This is the roll control on the right wing of a 15 kg unmanned aircraft. It turns ±20° about a hinge line 461 mm long. Measure along that line from its inner end, and aft from it.

- The wing's section continues over it: 77 mm aft at the inner end and 68 mm at the outer, 27 and 21 mm thick at the hinge line.
- It turns in a round hollow in the wing, of 15.5 mm radius inboard and 12.1 mm outboard.
- Four hinges at 22, 160, 300 and 438 mm. Each has a 3 mm round leg that reaches 24 mm aft.
- A control horn, 2 mm thick, stands below at 90 mm, leaning 4° aft. Its foot lies 3 to 24 mm aft.
- Hinge moment: 0.6 N m at 35 m/s; the servo can give 1.2 N m.
- 60 a year, light, and no moulds.

It has to be light and true to the wing's section, and to hold hinges and horn firmly. I print it hollow in PA12 powder, with a 0.8 mm skin.

The nose is round about the hinge line, of 14.7 mm radius inboard and 11.3 mm outboard. That keeps a gap of 0.8 mm in the wing's hollow at every angle.

Each hinge leg is glued into a 3.3 mm bore in a solid boss. A flared pocket ahead of the boss lets the fixed half of the hinge swing. The horn sits in a 2.3 mm slot between walls 1 mm thick, so the servo's moment enters through glued faces and not through the skin.

The last 2.5 % of the wing's chord is solid. Two skins would be only 3 mm apart inboard and 2 mm outboard where it begins, and would close to almost nothing at the edge: a wedge too narrow to clear of powder. A 4.5 mm vent at each end lets the loose powder out of the closed shell.

The part in FreeCAD (millimetres):

```python
"""Aileron right.

It lies in its place in the aircraft: x runs along the span toward the left wing from the aircraft's middle, y aft, z up from the floor.
The inner end of its hinge line is at (-780, 912.9, 486.1). It is drawn on the left wing and mirrored at the end.
"""

import math
import FreeCAD as App
import Part
from FreeCAD import Vector

SKIN = 0.8
BOND = 0.15  # glue line
JOINT_X = 426
TIP_X = 1275
WING = {JOINT_X: (682, 469, 335, 60, 17, 0), TIP_X: (682, 483, 270, 38, 8, 8)}
HOLLOW_TO = 0.94  # share of the chord at which the solid trailing edge begins
AILERON_SPAN, AILERON_CHORD, AILERON_HINGES, AILERON_HORN = (780, 1240), 0.75, (22, 160, 300, 438), 90
VENT_D = 4.5
RUDDER_THROW = 25
HINGE_D, HINGE_LEG = 3, 24
ARM_THICK = 2


def sin(degrees):
    return math.sin(math.radians(degrees))


def cos(degrees):
    return math.cos(math.radians(degrees))


def frame(origin, x, z):
    return App.Placement(origin, App.Rotation(x, z.cross(x), z, "XZY"))


def placed(place, shape):
    return shape.transformed(place.toMatrix())


def rod(a, b, d):
    a, b = Vector(*a), Vector(*b)
    return Part.makeCylinder(d / 2, (b - a).Length, a, b - a)


def slab(xs, ys, zs):
    return Part.makeBox(xs[1] - xs[0], ys[1] - ys[0], zs[1] - zs[0], Vector(xs[0], ys[0], zs[0]))


def about(middle, width):
    return middle - width / 2, middle + width / 2


def foil_row(at):
    t = (at - JOINT_X) / (TIP_X - JOINT_X)
    return [a + (b - a) * t for a, b in zip(WING[JOINT_X], WING[TIP_X])]


def foil_point(at, s, side=0, inset=0):
    """A NACA four-digit section at the share s of its chord: side 1 is the upper face, -1 the lower, 0 the camber line."""
    lead, level, chord, thick, camber, rise = foil_row(at)
    half = 5 * thick * (0.2969 * math.sqrt(s) - 0.126 * s - 0.3516 * s**2 + 0.2843 * s**3 - 0.1015 * s**4) + 0.3 * s
    line = camber * (s * (0.8 - s) / 0.16 if s < 0.4 else (0.2 + 0.8 * s - s * s) / 0.36) + rise * s
    turn = math.atan2(math.sqrt(s), 0.1)
    return Vector(at, lead + s * chord + inset * math.cos(turn), level + line + side * (half - inset * math.sin(turn)))


def foil_outline(at, inset=0, hollow_to=HOLLOW_TO):
    """The section at its place along the span; an inner one stops short of the solid trailing edge."""
    last, count = hollow_to if inset else 1, 11
    points = [foil_point(at, last * (1 - cos(90 * k / count)), math.copysign(1, k), inset) for k in range(-count, count + 1)]
    curve = Part.BSplineCurve()
    curve.interpolate(Points=points, Parameters=[float(k) for k in range(len(points))])
    return Part.Wire([curve.toShape(), Part.makeLine(points[-1], points[0])])


def span_body(xs, inset=0, hollow_to=HOLLOW_TO):
    return Part.makeLoft([foil_outline(x, inset, hollow_to) for x in xs], True, True)


NOSE_OVER = 1.08  # a surface's round nose over the half thickness of its section

# The aileron's frame has x along the hinge line, y aft and z away from the horn.
start, end = [foil_point(x, AILERON_CHORD) for x in AILERON_SPAN]
length = (end - start).Length
along = (end - start) * (1 / length)
up = Vector(0, 0, 1)
place = frame(start, along, up - along * along.dot(up))
radii = [NOSE_OVER * (foil_point(x, AILERON_CHORD, 1).z - foil_point(x, AILERON_CHORD).z) for x in AILERON_SPAN]
hinges = [place * frame(Vector(x, 0, 0), Vector(0, 1, 0), Vector(1, 0, 0)) for x in AILERON_HINGES]
# The horn's frame has z along the shaft, x aft and y out along the arm.
lean = App.Placement(Vector(AILERON_HORN, 0, 0), App.Rotation(Vector(1, 0, 0), 4))
horn = place * lean * frame(Vector(0, 0, 0), Vector(0, 1, 0), Vector(-1, 0, 0))


def surface_zone(inset):
    """The room that the control surface takes, with its round nose, shrunk by so much."""
    wires = []
    for x in (inset, length - inset):
        r = radii[0] + (radii[1] - radii[0]) * x / length - inset
        y = inset
        z = math.sqrt(r * r - y * y)
        corners = [Vector(*p) for p in [(x, y, -z), (x, y, -40), (x, 150, -40), (x, 150, 40), (x, y, 40), (x, y, z)]]
        nose_arc = Part.Arc(corners[-1], Vector(x, -r, 0), corners[0]).toShape()
        wires.append(Part.Wire([nose_arc] + [Part.makeLine(a, b) for a, b in zip(corners, corners[1:])]))
    return placed(place, Part.makeLoft(wires, True, True))


# Where the horn stands in its surface: along the chord, and its depth past the middle.
(h0, h1), depth = (3, 24), -1
nose, swing = max(radii) + 2, RUDDER_THROW + 2
mouth = 2.2 + nose * sin(swing) / cos(swing)

# room for the fixed half of a hinge to swing in
profile = [(3, -2.2), (3, 2.2), (0, 2.2), (-nose, mouth), (-nose, -mouth), (0, -2.2), (3, -2.2)]
pocket = Part.Face(Part.makePolygon([Vector(x, y, -2.6) for x, y in profile])).extrude(Vector(0, 0, 5.2))

xs = (AILERON_SPAN[0] - 20, AILERON_SPAN[1] + 20)

room = span_body(xs, SKIN, 0.975).common(surface_zone(SKIN))
for hinge in hinges:
    room = room.cut(placed(hinge, slab((-nose, 5), (-nose, nose), about(0, 7.4))))
    room = room.cut(placed(hinge, rod((0, 0, 0), (HINGE_LEG + 1, 0, 0), HINGE_D + 3)))
room = room.cut(placed(horn, slab((-5, h1 + 2), (-depth - 2, 30), about(0, ARM_THICK + 2.4))))

part = span_body(xs).common(surface_zone(0)).cut(room)
for hinge in hinges:
    part = part.cut(placed(hinge, pocket))
    part = part.cut(placed(hinge, rod((0, 0, 0), (HINGE_LEG + 2, 0, 0), HINGE_D + 2 * BOND)))
part = part.cut(placed(horn, slab((h0 - 5, h1 + BOND), (-depth - BOND, 30), about(0, ARM_THICK + 2 * BOND))))
for x in (0, length):  # vents
    part = part.cut(placed(place, rod((x - 9, 11, 0), (x + 9, 11, 0), VENT_D)))

result = part.mirror(Vector(0, 0, 0), Vector(1, 0, 0))
Part.show(result)
```
